- Job: main housing of a scooter's drive axle. It carries the right-hand gear bearings, the motor and the axle tube.
- Datum: joint face, X = 0, and the axle's axis. Sizes in mm.
- Axle: bearing 42 × 12 from X 44; tube spigot 38, 7 long, and flange 67.6 at X 64, with four M5 at radius 29.2, at 45° to the level.
- Lay shaft, 45.6 above: bearing 26 × 8 from X 7.
- Motor, 80.7 above: bearing 28 × 8 from X 5, seal 28 × 7 from X 16, motor face at X 38 with pilot 36 × 5 and three M5 at radius 33, at 0, 90 and 180°; those at 0 and 180° come through from the cover.
- Turning inside: gear 75.5 across to X 2, carrier 55 across to X 30, narrowing to 37 at X 39.
- Cover: six M5 at (±37, 52), (±40.6, 24.6), (±33.8, −33.8); two 4 mm dowels at (±31, 30).
- Loads: 1.2 kN between axle and lay shaft; 2.6 kg of motor, centred 60 beyond its face.
- Room: 105 fore and aft. Grease inside, rain outside.
- 20,000 a year.

Three bearing lines must stay parallel under 1.2 kN, in a shape full of bosses. At 20,000 a year that calls for die-cast A380, with every seat bored after casting.

The outline follows the gears: radius 47 round the final gear, then a barrel of about 34 round the carrier. At the joint the side wall is 4.5 mm round the final gear and 3 mm round the lay shaft; the flat wall behind the gear is 3.5 mm. Most outer faces have 1.5° of draft.

The motor's flange is 80 mm across. Pockets between its hub and screw bosses keep the metal from getting thick and porous, and leave ribs that carry the overhung motor. Arched ribs and gussets tie the cover's screw bosses to the wall; they need two side slides in the die.

The lay and motor bearings and the carrier's bearing all go in from the joint side. The seal, motor pilot and tube spigot are bored from the other. The dowels are pressed in here, 0.02 mm tight, so they stay when the cover comes off.

The model, in CadQuery:

```python
"""Gear case.

Built along Z, which is the brief's X: the stations X_... are heights in Z. Z = 0 is the joint face, the origin lies on
the axle's axis, and Y points up.
"""

from math import acos, atan2, cos, degrees, hypot, radians, sin, tan
import cadquery as cq

MODULE_1 = 1
TEETH_INPUT = 11
TEETH_WHEEL = 55
HELIX = 20
MODULE_2 = 1.25
TEETH_PINION = 14
TEETH_FINAL = 59
PRESS = 0.02  # interference of the pressed dowels
RISE_LAY = MODULE_2 * (TEETH_PINION + TEETH_FINAL) / 2
RISE_MOTOR = RISE_LAY + MODULE_1 * (TEETH_INPUT + TEETH_WHEEL) / 2 / cos(radians(HELIX))
AXLE, LAY, MOTOR = (0, 0), (0, RISE_LAY), (0, RISE_MOTOR)
BEARINGS = {"629": (9, 26, 8), "6000": (10, 26, 8), "6001": (12, 28, 8), "6003": (17, 35, 10), "6004": (20, 42, 12), "6200": (10, 30, 9)}
X_INPUT_RIGHT = 5
X_LAY_RIGHT = 7
X_CARRIER_RIGHT = 44
DRAFT = 1.5
EDGE = 1.2
BLEND = 1
WALL = 3.5
FINAL_R, LAY_R, NECK_R = 47, 34.3, 19.8  # outside, at the joint
FINAL_ROOM = 42.5
LAY_ROOM = 31.3
NECK_ROOM = 16
BARREL_ROOM = 30.3
BARREL_R = 34.8
BOSS_R = 5.4
LONG_BOSS_R = 6
X_BACK, X_BARREL, X_LAY_BOSS, X_FLANGE, X_MOTOR = 14, 64, 21, 23.5, 38
LAY_BOSS_R, CARRIER_HUB_R = 16.5, 24.5
CASE_SCREWS = [(37, 52), (40.6, 24.6), (33.8, -33.8)]  # and mirrored
LUG_ROOTS = [((26, 52), 6), ((30, 24), 8.3), ((27, -27), 6)]
MOTOR_SCREW_R, MOTOR_SCREW_ANGLES = 33, (0, 90, 180)
X_TOP_SCREW = 24.5
DOWELS = [(-31, 30), (31, 30)]
DOWEL_D = 4
LUG_WEB = [(17, 73), (22, 70.5), (22.4, 75.5), (17, 77)]  # fills the notch under each long lug
CASE_POCKET = (4.5, 62.5)
POCKET_R = 1.8
LUG_POCKET = ((24.6, 3), (22, 3.2))  # centre and radius of its two ends
RIB_AT, RIB_WIDTH, RIB_R, RIB_EDGE = 9, 3.2, 38.5, 0.7
GUSSET = [(40, -3), (46.4, -8), (46.4, -24), (37.5, -33.4), (32, -30)]
MOTOR_PILOT_D = 36
INPUT_SEAL, X_INPUT_SEAL = (12, 28, 7), 16  # DIN 3760 A
TUBE_FLANGE_D = 67.6
TUBE_SCREW_R, TUBE_SCREW_ANGLES = 29.2, (45, 135, 225, 315)
SPIGOT_D = 38
MOTOR_D = 80
DRILL_POINT = 1 / tan(radians(59))  # height of a drill's point over its radius
UP = cq.Vector(0, 0, 1)


def polar(r, angle, centre=(0, 0)):
    return centre[0] + r * cos(radians(angle)), centre[1] + r * sin(radians(angle))


def ring_of(r, angles, centre=(0, 0)):
    return [polar(r, a, centre) for a in angles]


def both_sides(points):
    return [(side * u, v) for u, v in points for side in (-1, 1)]


def turned(points, centre=(0, 0), angle=360):
    """A round body from its half section, through (radius, station) or (radius, station, corner radius)."""
    corners = [cq.Vector(centre[0] + p[0], centre[1], p[1]) for p in points]
    face = cq.Face.makeFromWires(cq.Wire.makePolygon(corners, close=True))
    for corner, p in zip(corners, points):
        if any(p[2:]):
            nearest = min(face.Vertices(), key=lambda v: (v.Center() - corner).Length)
            face = face.fillet2D(p[2], [nearest])
    foot = cq.Vector(centre[0], centre[1], 0)
    return cq.Solid.revolve(face.outerWire(), [], angle, foot, foot + UP)


def shaft(contour, centre=(0, 0)):
    """A round body from its contour alone, closed along the axis."""
    return turned([(0, contour[0][1]), *contour, (0, contour[-1][1])], centre)


def disc(centre, r):
    """A thin plate under Z = 0; outlines are the upper faces of such plates."""
    return cq.Workplane("XY", origin=(*centre, 0)).circle(r).extrude(-1)


def lug(tip, tip_r, root, root_r):
    """A plate with a lug's outline: two circles and their tangents."""
    way = degrees(atan2(tip[1] - root[1], tip[0] - root[0]))
    spread = degrees(acos((root_r - tip_r) / hypot(tip[0] - root[0], tip[1] - root[1])))
    nose = [polar(tip_r, way + a, tip) for a in (-spread, 0, spread)]
    heel = [polar(root_r, way + a, root) for a in (spread, 180, -spread)]
    return (
        cq.Workplane("XY")
        .moveTo(*nose[0])
        .threePointArc(nose[1], nose[2])
        .lineTo(*heel[0])
        .threePointArc(heel[1], heel[2])
        .close()
        .extrude(-1)
    )


def kinks(face):
    """The corners of an outline at which its edges don't run on smoothly."""
    found = []
    for vertex in face.Vertices():
        ways = [e.tangentAt(t) for e in face.Edges() for t in (0, 1) if (e.positionAt(t) - vertex.Center()).Length < 1e-4]
        if len(ways) == 2 and abs(ways[0].dot(ways[1])) < 0.999:
            found.append(vertex)
    return found


def rounded(face, r):
    return face.fillet2D(r, kinks(face))


def circles(*rounds, blend, extra=()):
    """Circles (centre, radius) and other outlines run together, their inside corners blended."""
    plate = disc(*rounds[0])
    for other in [*(disc(*r) for r in rounds[1:]), *extra]:
        plate = plate.union(other)
    return rounded(plate.faces(">Z").val(), blend)


def inset(face, depth, z):
    """The rim of a smooth outline of lines and arcs, moved inward by depth and raised to z."""
    ends, edges = [], []

    def joined(p):
        """The end of a neighbouring edge, where there is one already."""
        ends.append(next((q for q in ends if (q - p).Length < 1e-4), p))
        return ends[-1]

    for e in face.Edges():
        probe = e.positionAt(0.5) + UP.cross(e.tangentAt(0.5)) * 0.01
        way = 1 if face.distance(cq.Vertex.makeVertex(*probe.toTuple())) < 1e-5 else -1
        first, middle, last = [e.positionAt(t) + UP.cross(e.tangentAt(t)) * (way * depth) + UP * z for t in (0, 0.5, 1)[::way]]
        first, last = joined(first), joined(last)
        if e.geomType() == "LINE":
            edges.append(cq.Edge.makeLine(first, last))
        else:
            edges.append(cq.Edge.makeThreePointArc(first, middle, last))
    return cq.Wire.assembleEdges(edges)


def tier(face, start, end, slope=DRAFT, edge=0):
    """A cast block or pocket from one station to another, with its draft and a rounded rim at the end."""
    depth = abs(end - start) * tan(radians(slope))
    block = cq.Workplane(obj=cq.Solid.makeLoft([inset(face, 0, start), inset(face, depth, end)], True))
    if edge:
        block = block.edges(">Z" if end > start else "<Z").fillet(edge)
    return block


def round_tier(centre, r, start, end, slope=DRAFT, edge=0):
    """The same on a circle."""
    return shaft([(r, start), (r - abs(end - start) * tan(radians(slope)), end, edge)], centre)


def inside_corners(part, edges):
    """Those of the edges along which two faces of the part meet in a sharp hollow corner."""
    solid, found = part.solids().val(), []
    for e in edges:
        middle = e.positionAt(0.5)
        ways = [f.normalAt(middle) for f in e.ancestors(solid, "Face").Faces()]
        if len(ways) == 2 and ways[0].dot(ways[1]) < 0.98 and solid.isInside(middle + (ways[0] - ways[1]) * 0.05):
            found.append(e)
    return found


def bored(points, d, start, end):
    """Plain holes along Z."""
    return cq.Workplane("XY", origin=(0, 0, start)).pushPoints(points).circle(d / 2).extrude(end - start)


def drilled(d, start, end, centre):
    """A drilled hole along Z: full size from start to end, and the drill's point beyond."""
    tip = end + (1 if end > start else -1) * d / 2 * DRILL_POINT
    return turned([(0, start), (d / 2, start), (d / 2, end), (0, tip)], centre)


def tapped(d, pitch, start, end, centre):
    """A blind tapped hole: the thread from start to end, drilled three pitches deeper."""
    way, core = 1 if end > start else -1, (d - pitch) / 2
    floor = end + way * 3 * pitch
    return turned([(0, start), (d / 2, start), (d / 2, end), (core, end), (core, floor), (0, floor + way * core * DRILL_POINT)], centre)


def screw_lugs():
    return [lug((s * u, v), BOSS_R, (s * root[0], root[1]), root_r) for (u, v), (root, root_r) in zip(CASE_SCREWS, LUG_ROOTS) for s in (-1, 1)]


def long_lugs():
    return [lug((s * MOTOR_SCREW_R, RISE_MOTOR), LONG_BOSS_R, (s * 12, RISE_MOTOR), 7.5) for s in (-1, 1)]


def gear_room():
    """The room for the gears at the joint, with a land for each dowel."""
    room = disc(AXLE, FINAL_ROOM).union(disc(LAY, LAY_ROOM))
    for u, v in DOWELS:
        room = room.cut(lug((u, v), DOWEL_D, (1.25 * u, v), 7))
    return rounded(room.faces(">Z").val(), 1.5)


def lug_pockets():
    (tip, tip_r), (root, root_r) = LUG_POCKET
    return [lug((s * tip, RISE_MOTOR), tip_r, (s * root, RISE_MOTOR), root_r).faces(">Z").val() for s in (-1, 1)]


def side_ribs(z):
    """The arched ribs between the upper screw bosses and the gussets on the lower ones."""
    half = RIB_WIDTH / 2
    arch = turned([(LAY_R - 1.5, z - half - 0.4), (RIB_R, z - half, RIB_EDGE), (RIB_R, z + half, RIB_EDGE), (LAY_R - 1.5, z + half + 0.4)], LAY, 49)
    arch = arch.rotate(cq.Vector(*LAY, 0), cq.Vector(*LAY, 1), 10)
    wedge = (
        cq.Workplane("XZ")
        .polyline([(30, z - half - 0.5), (47, z - half + 0.1), (47, z + half - 0.1), (30, z + half + 0.5)])
        .close()
        .extrude(40, both=True)
    )
    gusset = (
        cq.Workplane("XY", origin=(0, 0, z))
        .polyline(GUSSET)
        .close()
        .extrude(3, both=True)
        .intersect(wedge)
        .edges()
        .fillet(RIB_EDGE)
    )
    ribs = gusset.union(arch)
    return ribs.union(ribs.mirror("YZ"))


def rib_feet(housing):
    """Where the arched ribs meet the wall and the lugs."""
    near = []
    for e in housing.edges().vals():
        box = e.BoundingBox()
        if RISE_LAY < e.positionAt(0.5).y < RISE_MOTOR and box.zmin > RIB_AT - 2.2 and box.zmax < RIB_AT + 2.2:
            near.append(e)
    return inside_corners(housing, near)


def motor_flange_pockets():
    """The coring of the motor flange between its hub and screw bosses, and the deeper part of it over the lay wheel."""
    sectors = disc(MOTOR, MOTOR_D / 2 - WALL).cut(disc(MOTOR, MOTOR_PILOT_D / 2 + WALL - 1))
    for a in MOTOR_SCREW_ANGLES:
        sectors = sectors.cut(lug(polar(MOTOR_D / 2, a, MOTOR), 6.8, polar(15, a, MOTOR), 1))
    shallow = [rounded(face, 2.5) for face in sectors.faces(">Z").vals()]
    deep = (
        disc(MOTOR, MOTOR_D / 2 - WALL - 1)
        .cut(disc(MOTOR, MOTOR_PILOT_D / 2 + WALL - 0.2))
        .intersect(disc(LAY, LAY_R - WALL - 1))
    )
    return shallow, rounded(deep.faces(">Z").val(), 3)


def case_hollow(floor):
    """The room inside the case, from the joint to the barrel's end."""
    hollow = (
        tier(gear_room(), 0, floor, slope=3, edge=BLEND)
        .union(round_tier(MOTOR, NECK_ROOM, 0, X_INPUT_RIGHT, slope=3))
        .cut(round_tier(LAY, LAY_BOSS_R - 0.4, X_LAY_RIGHT, floor + 1, slope=-3))
        .cut(round_tier(MOTOR, NECK_ROOM + 1.5, X_INPUT_RIGHT, floor + 1, slope=-3))
        .union(round_tier(AXLE, BARREL_ROOM, X_LAY_RIGHT - 1, X_BARREL - 4.5, edge=BLEND))
    )
    for pocket in lug_pockets():
        hollow = hollow.union(tier(pocket, 0, X_FLANGE - 2, slope=2, edge=BLEND))
    for centre in both_sides([CASE_POCKET]):
        hollow = hollow.union(round_tier(centre, POCKET_R, X_INPUT_RIGHT - 1, X_BACK + 1.5, slope=2))
    spokes = [lug(polar(TUBE_SCREW_R + 3, a), 5, polar(20, a), 4) for a in TUBE_SCREW_ANGLES]
    return hollow.cut(tier(circles((AXLE, CARRIER_HUB_R), extra=spokes, blend=1.5), X_CARRIER_RIGHT, X_BARREL, slope=-2))


def case_casting():
    """The gear case as it leaves the die, without bores and machining stock."""
    slope, floor = tan(radians(DRAFT)), X_BACK - WALL
    flange_r, (shallow, deep) = MOTOR_D / 2, motor_flange_pockets()
    rim = X_FLANGE + 20 * slope

    flange = cq.Workplane(obj=shaft([(15, X_FLANGE - 5 * slope), (flange_r + 0.15, rim, BLEND), (flange_r - 0.1, X_MOTOR)], MOTOR))
    flange = flange.union(tier(circles((MOTOR, NECK_R), extra=long_lugs(), blend=BLEND + 1), 0, X_FLANGE + 2, slope=-1))
    flange = flange.newObject(inside_corners(flange, flange.edges().vals())).fillet(BLEND)
    skirt = cq.Workplane(obj=shaft([(flange_r + 0.35, floor + 1), (flange_r + 0.15, rim), (flange_r - 0.1, X_MOTOR)], MOTOR))
    flange = flange.union(skirt.intersect(round_tier(LAY, LAY_R, 0, X_MOTOR)))

    barrel = turned([(0, floor), (BARREL_R + 3, floor), (BARREL_R + 3, X_BACK), (BARREL_R, X_BACK, 1.5), (TUBE_FLANGE_D / 2, X_BARREL), (0, X_BARREL)])
    web = cq.Workplane("XY").polyline(LUG_WEB).close().extrude(X_BACK - 1, taper=DRAFT)
    case = (
        tier(circles((AXLE, FINAL_R), (LAY, LAY_R), extra=screw_lugs(), blend=BLEND), 0, X_BACK, edge=0.6)
        .union(flange)
        .union(barrel)
        .union(web)
        .union(web.mirror("YZ"))
        .union(side_ribs(RIB_AT))
    )
    case = case.newObject(rib_feet(case)).fillet(RIB_EDGE)
    for sector in shallow:
        case = case.cut(tier(sector, X_MOTOR, X_FLANGE + WALL + 0.5, slope=3, edge=BLEND))
    return (
        case.cut(tier(deep, X_FLANGE + WALL + 1, X_BACK, slope=3))
        .union(round_tier(LAY, LAY_BOSS_R, floor + 1, X_LAY_BOSS, slope=3, edge=EDGE))
        .cut(case_hollow(floor))
    )


def bearing_seat(name, mouth, floor):
    """A seat's contour from its mouth to its shoulder, with a lead-in."""
    r, way = BEARINGS[name][1] / 2, 1 if floor > mouth else -1
    return [(r + 0.5, mouth), (r, mouth + way * 0.5), (r, floor)]


def case_bores():
    """Each bore of the case: its centre and its contour."""
    motor_floor, seal_r = X_FLANGE + WALL + 0.5, INPUT_SEAL[1] / 2
    return {
        "axle": (AXLE, [*bearing_seat("6004", X_CARRIER_RIGHT, X_CARRIER_RIGHT + 12), (SPIGOT_D / 2, X_CARRIER_RIGHT + 12), (SPIGOT_D / 2, X_BARREL - 0.8), (SPIGOT_D / 2 + 0.8, X_BARREL)]),
        "lay": (LAY, [*bearing_seat("6000", X_LAY_RIGHT, X_LAY_RIGHT + 8), (10.5, X_LAY_RIGHT + 8), (10.5, X_LAY_RIGHT + 9.5)]),
        "motor": (MOTOR, [*bearing_seat("6001", X_INPUT_RIGHT, X_INPUT_RIGHT + 8), (12.5, X_INPUT_RIGHT + 8), (12.5, X_INPUT_SEAL), (seal_r, X_INPUT_SEAL), (seal_r, motor_floor - 0.5), (seal_r + 0.5, motor_floor),
                          (MOTOR_PILOT_D / 2, motor_floor), (MOTOR_PILOT_D / 2, X_MOTOR - 0.5), (MOTOR_PILOT_D / 2 + 0.5, X_MOTOR)]),
    }


case = case_casting()
for centre, contour in case_bores().values():
    case = case.cut(shaft(contour, centre))
case = (
    case.cut(bored(both_sides(CASE_SCREWS), 5.5, -1, X_BACK + 1))
    .cut(bored(ring_of(MOTOR_SCREW_R, MOTOR_SCREW_ANGLES, MOTOR), 5.5, -1, X_MOTOR + 1))
    .cut(bored([polar(MOTOR_SCREW_R, 90, MOTOR)], 10, X_FLANGE - 1, X_TOP_SCREW))
)
for centre in ring_of(TUBE_SCREW_R, TUBE_SCREW_ANGLES):
    case = case.cut(tapped(5, 0.8, X_BARREL, X_BARREL - 11, centre))
for centre in DOWELS:
    case = case.cut(drilled(DOWEL_D - PRESS, 0, 6.5, centre))

result = case
```
